A lid that keeps dust and fingers out of a cable box behind a machine table.

- Datum: bench top z = 0, middle of the box x = 0, its front wall y = 0.
- The box is a sheet channel from x = -85 to 85 and y = 0 to 80. Its top and both ends are open; the wall tops lie at z = 48. Its floor, 1.5 mm thick, runs on past both ends.
- A lip along the rear top edge, y = 64 to 80, has M3 threads at x = ±52, y = 70.
- Cables are already in place and plugged when the lid goes on. At both ends they pass within y = 25 to 49, up to z = 12: four at the -x end, a single one of 4 mm at the +x end. At the +x end three more run along the front wall, within y = 8 and z = 10 to 25.
- Moving parts pass over at z = 81, so the lid comes in from the rear.
- It must come off for service with hand tools. 200 a year.

Three open sides, top and two ends, make a U: one 1.52 mm DC01 sheet with two bends, laser-cut and zinc plated.

The top rests on the box's walls and is 80 mm deep. Over the ends the hood is 177 mm long, so its bend radii clear the corners of the 170 mm box. The end walls stop 2 mm above the bench, 0.5 mm clear of the floor that runs on beneath them.

Since the cables are laid first, every opening is a notch open at the bottom, and the hood simply drops over them. Both ends have one 28 mm wide, with its top at z = 13. The +x end has a second at the front corner, 12 mm wide, with its top at z = 29, for the three cables along the wall.

The 28 mm notch is kept low because of fingers: with its top at z = 16 it would stand 14.5 mm open above the floor, and at the +x end a 12 mm finger would get in beside the single cable. At z = 13 it leaves 11.5 mm above the floor and still clears the cables by 1 mm. In the front notch the box's own wall takes 1.5 of the 12 mm, which leaves 10.5 mm.

Two M3 screws into the rear lip hold it, through 4 mm holes that allow for bending error. Both are driven from above, near the open rear side.

The model, in CadQuery:

```python
"""Connector hood. Its notches are open below, so that it goes on over the laid cables."""

import cadquery as cq

MODULE_W = 150
SIDE = MODULE_W / 2
DUCT_W = 20
DUCT_T = 2
SHEET, BEND_R, SHEET_R = 1.52, 1.5, 2  # 16 gauge steel
OUTER_R = BEND_R + SHEET
CHAIN_Y = 130
WINDOW_W = 28
WINDOW_H = 13  # leaves 11.5 above the box's floor, too low for a finger
BOX_L = 170
BOX_W = 80
BOX_H = 48
INLET_W, INLET_H = 12, 29  # notch at the +x end for the cables along the front wall
HOOD_HOLES = 104
HOOD_HOLE = 4
HOOD_HOLE_IN = 10
HOOD_PLAY = 0.5
HOOD_L = BOX_L + 2 * (HOOD_PLAY + OUTER_R)
STANDOFF_L = DUCT_W - DUCT_T
BOX_Y = SIDE + STANDOFF_L

HOOD_SCREWS = [(x, BOX_W - HOOD_HOLE_IN) for x in (-HOOD_HOLES / 2, HOOD_HOLES / 2)]


def bent(length, height, r):
    """A block as wide as the box, standing on the hem, with its upper long edges rounded."""
    return (
        cq.Workplane("XY", origin=(0, 0, hem))
        .box(length, BOX_W, height, centered=(True, False, False))
        .edges("|Y and >Z")
        .fillet(r)
    )


t, end, top, hem = SHEET, HOOD_L / 2, BOX_H + SHEET, SHEET + HOOD_PLAY

windows = (
    cq.Workplane("XY")
    .box(HOOD_L, WINDOW_W, 2 * WINDOW_H)
    .edges("|X")
    .fillet(SHEET_R)
    .translate((0, CHAIN_Y - BOX_Y, 0))
)
inlet = (
    cq.Workplane("XY")
    .box(end, 2 * INLET_W, 2 * INLET_H, centered=(False, True, True))
    .edges("|X")
    .fillet(SHEET_R)
)

hood = (
    bent(HOOD_L, top - hem, OUTER_R)
    .cut(bent(HOOD_L - 2 * t, top - t - hem, BEND_R))
    .cut(windows)
    .cut(inlet)
    .faces(">Z")
    .workplane(origin=(0, 0, top))
    .pushPoints(HOOD_SCREWS)
    .hole(HOOD_HOLE, t)
)

result = hood
```
